Each grinding unit needs a plate that shows its number and last inspection, so that a mechanic can tell units apart without taking them off the robot. It hangs from a wire ring, 42 mm in mean diameter and 3 mm thick, and swings freely beside a vibrating motor in wet concrete dust. The text needs a field of about 35 x 60 mm and must stay legible for years; 300 plates a year.

A printed card wouldn't last in slurry, so the tag is metal that can be engraved or stamped. It is stainless steel 304, 1 mm thick. Bare aluminium would weigh only about 9 g and doesn't rust, but wet concrete dust is alkaline and eats aluminium, so the text wouldn't stay legible for years. In steel the tag weighs about 26 g, which is still a light load on the ring.

It measures 40 x 83 mm. Below the hole this leaves the field for the text with a margin. The hole is 9 mm wide, three times the wire, so the tag turns on the ring without jamming when dust builds up. From the hole to the top edge 4.5 mm of metal remains for the wire to wear into.

The top corners are cut off at 5 mm and all corners rounded, since people reach past it. A laser cuts outline and hole in one go, with no tool to pay for.

The part in build123d (millimetres):

```python
"""Tag, of 1 mm stainless steel 304."""

from build123d import *

CENTRE = (0, 0)
WAY = {"X": Vector(1, 0, 0), "Y": Vector(0, 1, 0), "Z": Vector(0, 0, 1)}
ACROSS = {"X": Plane.YZ, "Y": Plane.XZ, "Z": Plane.XY}
CUT = Mode.SUBTRACT


def level(axis, station):
    return Plane(origin=WAY[axis] * station, x_dir=ACROSS[axis].x_dir, z_dir=ACROSS[axis].z_dir)


def along(axis, at=CENTRE, station=0, sense=1):
    """The place of something drawn about z that lies along an axis."""
    return Plane(origin=level(axis, station).from_local_coords(at), x_dir=ACROSS[axis].x_dir, z_dir=WAY[axis] * sense).location


def outline_sketch(plane, outline, radius=0):
    with BuildSketch(plane) as sketch:
        with BuildLine():
            Polyline(*outline, close=True)
        make_face()
        if radius:
            fillet(sketch.vertices(), radius)
    return sketch.sketch


def slab(outline, axis, start, end, radius=0, mode=Mode.ADD):
    extrude(outline_sketch(level(axis, start), outline, radius), amount=end - start, dir=WAY[axis], mode=mode)


def revolved(profile):
    with BuildPart() as body:
        revolve(outline_sketch(Plane.XZ, [(d / 2, z) for d, z in profile]), Axis.Z)
    return body.part


def turned(profile, axis="Z", at=(CENTRE,), mode=Mode.ADD, frame=Location()):
    """Revolves a closed profile of (diameter, station) at each place."""
    body = revolved(profile)
    with Locations(*[frame * along(axis, p) for p in at]):
        add(body, mode=mode)


def boss(d, start, end, axis="Z", at=(CENTRE,), mode=Mode.ADD, frame=Location()):
    turned([(0, start), (d, start), (d, end), (0, end)], axis, at, mode, frame)


def bore(d, start, end, axis="Z", at=(CENTRE,)):
    boss(d, start, end, axis, at, CUT)


with BuildPart() as tag:
    slab([(-20, -74), (20, -74), (20, 4), (15, 9), (-15, 9), (-20, 4)], "Y", -0.5, 0.5, 2)
    bore(9, -1, 1, "Y")

result = tag.part
```
